- 20,000 a year, for the gearbox of a 5.5 kN linear actuator: this part joins its second and third stages.
- Datum: the shaft's axis; z = 0 on the shaft's collar, which this part rests on.
- Shaft seat: 6.02 mm; both turn together at about 400 rpm.
- Driving pinion: module 1, 13 teeth, shift +0.35, centre 26 mm away, z -1.2 to 7.3.
- Driven wheel: module 1.25, 52 teeth, shift -0.4, centre 40 mm away, z 7.2 to 15.8.
- A housing boss leaves a round room of 41.7 mm about this axis, from z -0.8 up.
- Upper shim's underside at z = 16.5; the shaft and this part float 0.5 mm upward.
- All gears: 20° pressure angle.
- Torque: 3.7 N m at overload. Greased.

At 3.7 N m the small pinion is the hard-worked end: 3.7 / 0.0075 = 493 N on its teeth, about 150 MPa in bending over the driven wheel's 8.6 mm. That calls for hardened steel. Pressing and sintering gives both sets of teeth in one piece, with only the 6 mm bore ground afterwards.

The centres call for 39 teeth on the wheel and 12 on the pinion. A shift of +0.4 avoids undercutting the 12 teeth. The wheel's -0.35 brings its tips to 40.3 mm, which leaves 0.7 mm to the boss all round.

The wheel is 6 mm wide and, floated fully up, stays 0.7 mm below the driven wheel. The pinion runs on for 10 mm, so it covers the driven wheel's whole face at either end of the float. The total of 16 mm leaves the 0.5 mm of float under the shim.

The part in CadQuery (millimetres):

```python
"""Second cluster."""

import math
import cadquery as cq


def polar(r, angle):
    return (r * math.cos(math.radians(angle)), r * math.sin(math.radians(angle)))


def slope(angle):
    return math.tan(math.radians(angle))


STAGE_2 = (1, 13, 39, 0.35)
STAGE_3 = (1.25, 12, 52, 0.4)
PRESSURE_ANGLE, BACKLASH, GEAR_LEAD_IN = 20, 0.06, 0.3  # backlash: off each gear's tooth
BUSH_D = 6
WHEEL_2_W = 6
SECOND_L = 16


def gear_outline(plane, module, teeth, shift):
    """Involute teeth, with a tooth on +x."""
    pitch_r = module * teeth / 2
    base_r = pitch_r * math.cos(math.radians(PRESSURE_ANGLE))
    tip_r, root_r = pitch_r + module * (1 + shift), pitch_r - module * (1.25 - shift)
    foot_r = max(base_r, root_r + 0.22 * module)

    def involute(r):
        pressure = math.acos(base_r / r)
        return math.tan(pressure) - pressure

    def half_tooth(r):
        thick = module * (math.pi / 2 + 2 * shift * slope(PRESSURE_ANGLE)) - BACKLASH
        return math.degrees(thick / (2 * pitch_r) + involute(pitch_r) - involute(r))

    radii = [foot_r + (tip_r - foot_r) * k for k in (0, 0.15, 0.4, 0.7, 1)]
    step = 360 / teeth
    outline = plane.moveTo(*polar(foot_r, -half_tooth(foot_r)))
    for k in range(teeth):
        mid = k * step
        outline = (
            outline
            .spline([polar(r, mid - half_tooth(r)) for r in radii[1:]], includeCurrent=True)
            .threePointArc(polar(tip_r, mid), polar(tip_r, mid + half_tooth(tip_r)))
            .spline([polar(r, mid + half_tooth(r)) for r in radii[-2::-1]], includeCurrent=True)
            .threePointArc(polar(root_r, mid + step / 2), polar(foot_r, mid + step - half_tooth(foot_r)))
        )
    return outline.close()


def pinion_outline(plane, stage):
    module, teeth, _, shift = stage
    return gear_outline(plane, module, teeth, shift)


def wheel_outline(plane, stage):
    module, _, teeth, shift = stage
    return gear_outline(plane, module, teeth, -shift)


wheel = STAGE_2
wheel_w = WHEEL_2_W
pinion = STAGE_3
length = SECOND_L

gear = wheel_outline(cq.Workplane("XY"), wheel).extrude(wheel_w)
gear = gear.union(
    pinion_outline(cq.Workplane("XY", origin=(0, 0, wheel_w)), pinion).extrude(length - wheel_w)
)
gear = (
    gear.faces("<Z")
    .workplane(origin=(0, 0, 0))
    .cskHole(BUSH_D, BUSH_D + 2 * GEAR_LEAD_IN, 90)
)

result = gear
```
